Two of these lugs let a crane hoist a 65 kg motor drive on to its wall bolts, so that the drive's keyholes stay free for hanging.

Datum: front face of the cabinet's upright back plate, and the lug's own middle plane.

- The lug sits on the back plate, which is cut away from 17 mm to one side of the middle plane.
- It takes an M6 lifting eye, upright, 10.5 mm in front of the plate.
- Load: 65 kg on two lugs is 320 N each; doubled for a snatch, 640 N. The drive's centre of mass lies about 110 mm in front of the eyes and 420 mm below the point where they are pulled, so the drive hangs leaning, and the pull leans 15° from upright toward the plate. It acts about 28 mm above the lug.
- A fan tray is lifted out past the lug. The notch in its lip is 26 mm wide, reaches 19 mm from the plate and has 4 mm corner radii.
- It stands in the open top of a duct, in damp air.
- 4,000 a year.

An equal angle is enough: one leg on the back plate, the other level for the lifting eye. It is bent from 3 mm S420MC, 22 mm wide, with legs of 17 mm, and welded on.

The eye pulls 9 mm in front of the upright leg's mid-plane. Of the 640 N, 620 N pull along the plate, which is 5,580 N mm; 165 N pull toward it, 29.5 mm above the level leg's mid-plane, which adds 4,870 N mm. A 22 x 3 mm section has 33 mm³, so it sees 317 MPa. That is 82 MPa past the yield point of S235, in which the lug would bend at a snatch. So the steel is S420MC, which yields at 420 MPa and takes the same bend and weld. In 2 mm sheet the same pull would pass even that.

The width leaves 2 mm on each side in the tray's notch, and the level leg ends 2 mm short of the notch's end. Its tip corners have a 2 mm radius, concentric with the notch's 4 mm, so the gap stays the same round them.

The 6.6 mm hole comes within 1.2 mm of the bend. Cut in the flat it would be pulled oval, so it is drilled in a jig after bending. Powder coat follows welding.

CAD program (CadQuery, mm):

```python
"""Top lug. An equal angle of S420MC on the back plate. The drive is hoisted by two of these, so that its keyholes stay free.

Drawn as it lies when the drive is on its back: Z points out from the plate's front face, and Y is up in use.
The origin lies on that face, in the lug's middle plane, level with the top of the level leg.
"""

import cadquery as cq

CLEAR = {3: 3.4, 4: 4.5, 5: 5.5, 6: 6.6, 8: 9, 10: 10.5}
SHEET, PLATE = 1.5, 3  # every bend has an inside radius of one thickness
BACK = 2 * SHEET  # front face of the back plate; this, LUG_REACH and LUG_HOLE count from the wall
LUG_WIDTH = 22
LUG_REACH = 20
LUG_HOLE = 13.5  # takes a lifting eye M6

drilled = True

leg = LUG_REACH - BACK
lug = (
    cq.Workplane("YZ")
    .moveTo(-leg, 0)
    .lineTo(-2 * PLATE, 0)
    .tangentArcPoint((0, 2 * PLATE), relative=False)
    .lineTo(0, leg)
    .lineTo(-PLATE, leg)
    .lineTo(-PLATE, 2 * PLATE)
    .tangentArcPoint((-2 * PLATE, PLATE), relative=False)
    .lineTo(-leg, PLATE)
    .close()
    .extrude(LUG_WIDTH / 2, both=True)
)
lug = lug.edges("|Y and >Z").fillet(2)
lug = lug.edges("|Z and <Y").fillet(5)
if drilled:
    lug = lug.cut(
        cq.Workplane("XZ")
        .center(0, LUG_HOLE - BACK)
        .circle(CLEAR[6] / 2)
        .extrude(PLATE)
    )

result = lug
```
